Pivot for the links of a gripping claw. Two side plates, each 5 mm thick, stand with their inner faces 41.2 mm apart and have 8 mm holes in line. Between them turns a bronze bush with an 8 mm bore, 40.6 mm long, with a link pressed on at each end. The links swing about 56° at every grip, and the hardest grip loads the pivot with about 3 kN across its axis. It has to come out with hand tools when a bush is worn, and must not rust beside packed goods. Four claw pivots a machine make 48 a year.

I use a headed pin with a clip, as it pulls out without a press. The plates are 51.2 mm apart over their outer faces. A head 11.5 mm across and 2 mm thick stops on one side, and a 6 mm retaining clip sits in a groove that begins 51.3 mm from the head. With the clip's own room in the groove, that leaves 0.2 mm of end play.

The shank is 7.95 mm in diameter, so it slides into holes and bush by hand. Each plate takes half the load: 1,500 N on 49.6 mm² is 30 MPa in shear. The links sit right beside the plates, about 5.3 mm from centre to centre, which keeps bending to some 160 MPa.

303 stainless resists rust and turns cleanly. The whole pin, groove included, is turned from bar.

The model, in FreeCAD:

```python
"""Body pin."""

import FreeCAD as App
import Part
from FreeCAD import Vector

CLAW_PLATE_T = 5
CLAW_GAP = 20.6
CLAW_PIN_D = 8


def turned(points):
    """Revolves (radius, z) about z; a third number chamfers that corner."""
    corners = []
    for k, (r, z, *size) in enumerate(points):
        corner = Vector(r, 0, z)
        if size:
            for other in (points[k - 1], points[(k + 1) % len(points)]):
                direction = (Vector(other[0], 0, other[1]) - corner).normalize()
                corners.append(corner + direction * size[0])
        else:
            corners.append(corner)
    profile = Part.Face(Part.makePolygon(corners + [corners[0]]))
    return profile.revolve(Vector(0, 0, 0), Vector(0, 0, 1), 360)


grip = 2 * (CLAW_GAP + CLAW_PLATE_T)

r, groove = CLAW_PIN_D / 2 - 0.025, -grip - 0.1
result = turned([
    (0, 2),
    (5.75, 2, 0.5),
    (5.75, 0),
    (r, 0),
    (r, groove),
    (3, groove),
    (3, groove - 0.8),
    (r, groove - 0.8),
    (r, groove - 2.8, 0.5),
    (0, groove - 2.8),
])
Part.show(result)
```
